- The fixed lower level of a wheeled instrument table; it also ties the four legs together.
- Datum: centre of the shelf's upper face, z up.
- The legs are round stainless tubes, 25.4 mm in diameter, upright, with axes at x = ±364 and y = ±186. They pass the shelf unbroken and come to it from the side, diagonally.
- A stiffening channel, 708 mm long, 100 mm wide and 25 mm deep, goes up against the underside from below, centred along x.
- Loads: 300 N in the middle, and 1.5 times that without set. When a wheel catches, a leg brings about 55 Nm into its joint.
- The floor needs 250 mm of clear height; the face is 350 mm above it.
- Wiped with disinfectant, hosed weekly, no pockets.
- 1,000 a year.

To tie the legs, the shelf needs depth at each corner, not just a thin deck edge. I fold a pan from 1.2 mm stainless 304 with skirts 32 mm deep. Even if the two long skirts carried 450 N alone, as bare strips, they would see 225 x 728 / 4 / 205 = 200 MPa, just below the yield of 205.

The pan is 728 x 372 mm, so its corners fall on the leg axes. Each corner is cut to a radius of 12.9 mm, 0.2 mm clear of the tube. Deck, skirts and returns all follow the tube closely enough for TIG welding, and a leg can come in from outside.

The returns reach about 9 mm inward, which lets the channel pass, and fall 10 degrees so that they drain. Their free edges hang 33 mm below the face, leaving 317 mm above the floor. Laser cutting and a press brake make it without special dies.

The part in FreeCAD (millimetres):

```python
"""Shelf."""

import math

import FreeCAD as App
import Part
from FreeCAD import Vector

LENGTH = 762
WIDTH = 406
SKIRT = 32
SHELF_T = 1.2
RETURN, FALL = 9, 10  # in place of a flattened hem each skirt ends in an open return that slopes down to drain
LEG_D, INSET = 25.4, 17
SPAN_X, SPAN_Y = LENGTH - 2 * INSET, WIDTH - 2 * INSET
WELD_GAP = 0.2  # between each tube and the shelf
COPE_R = LEG_D / 2 + WELD_GAP  # the shelf's corners are cut to the tube
SHELF_EDGES = [span - 2 * RETURN for span in (SPAN_X, SPAN_Y)]  # before the corners are cut to the tubes


def folded_edge(t, length):
    """Bend, skirt and return, about the bend's axis."""
    depth = SKIRT - 2 * t

    def bend(radius, angle):
        a = math.radians(angle)
        return Vector(0, radius * math.cos(a), radius * math.sin(a))

    def turn(radius, angle):
        return bend(radius, angle) + Vector(0, 0, 2 * t - depth)

    outer_end = turn(2 * t, FALL - 90) + bend(RETURN - 2 * t, 180 + FALL)
    inner_end = outer_end + bend(t, 90 + FALL)

    profile = Part.Wire([
        Part.Arc(bend(2 * t, 90), bend(2 * t, 45), bend(2 * t, 0)).toShape(),
        Part.makeLine(bend(2 * t, 0), turn(2 * t, 0)),
        Part.Arc(turn(2 * t, 0), turn(2 * t, (FALL - 90) / 2), turn(2 * t, FALL - 90)).toShape(),
        Part.makeLine(turn(2 * t, FALL - 90), outer_end),
        Part.makeLine(outer_end, inner_end),
        Part.makeLine(inner_end, turn(t, FALL - 90)),
        Part.Arc(turn(t, FALL - 90), turn(t, (FALL - 90) / 2), turn(t, 0)).toShape(),
        Part.makeLine(turn(t, 0), bend(t, 0)),
        Part.Arc(bend(t, 0), bend(t, 45), bend(t, 90)).toShape(),
        Part.makeLine(bend(t, 90), bend(2 * t, 90)),
    ])
    return Part.Face(profile).extrude(Vector(length, 0, 0)).translated(Vector(-length / 2, 0, 0))


def pan(length, width, t, edges):
    """A deck with its work face on z = 0 and four skirts."""
    long_edge, short_edge = (folded_edge(t, edge_length) for edge_length in edges)
    deck = Part.makeBox(length - 4 * t, width - 4 * t, t, Vector(2 * t - length / 2, 2 * t - width / 2, -t))
    skirts = []
    for edge, across, start in ((long_edge, width, 0), (short_edge, length, 90)):
        placed = edge.translated(Vector(0, across / 2 - 2 * t, -2 * t))
        for angle in (start, start + 180):
            skirts.append(placed.rotated(Vector(0, 0, 0), Vector(0, 0, 1), angle))
    return deck.multiFuse(skirts).removeSplitter()


copes = [
    Part.makeCylinder(COPE_R, 2 * SKIRT, Vector(x, y, -2 * SKIRT))
    for x in (-SPAN_X / 2, SPAN_X / 2)
    for y in (-SPAN_Y / 2, SPAN_Y / 2)
]
shelf = pan(SPAN_X, SPAN_Y, SHELF_T, SHELF_EDGES).cut(copes)

result = shelf
Part.show(result)
```
